A steel piston with rack teeth on one side slides in an anodised aluminium bore. Two rings guide it, and the metals mustn't touch.

- Bore: 18 mm. Piston: 17.4 mm.
- Groove for each ring: 15.8 mm floor diameter, 3.2 mm wide, closed at both sides.
- Sideways load on one ring: up to about 240 N for an instant, when the piston strikes its stop.
- Speed up to 63 mm/s, stroke 25 mm, greased once for life.
- Fitted by hand, without tools.
- 80,000 a year.

Acetal slides well on anodised aluminium with little grease, and moulding suits a small ring in these numbers.

The ring is 15.8 mm inside and 17.8 mm outside. It stands 0.2 mm proud of the piston all round and has 0.1 mm to the bore, so it touches before the steel can. Its width of 3 mm leaves 0.2 mm of side play in the groove. On the projected area the worst blow presses with 240 / (17.8 × 3) = 4.5 MPa, which acetal bears for an instant.

A closed ring couldn't pass over the 17.4 mm piston. This one has a 1 mm split, so it springs open by hand and closes in the groove. The split also leaves room for the plastic to grow when warm. Sealing isn't its job, so the gap does no harm.

The model, in build123d:

```python
"""Wear ring."""

from build123d import *

WEAR_W = 3
WEAR_D = 17.8
WEAR_SEAT_D = 15.8
WEAR_GAP = 1

with BuildPart() as ring:
    with BuildSketch():
        Circle(WEAR_D / 2)
        Circle(WEAR_SEAT_D / 2, mode=Mode.SUBTRACT)
        Rectangle(WEAR_D, WEAR_GAP, align=(Align.MIN, Align.CENTER), mode=Mode.SUBTRACT)  # split, to spring into its groove
    extrude(amount=WEAR_W)

result = ring.part
```
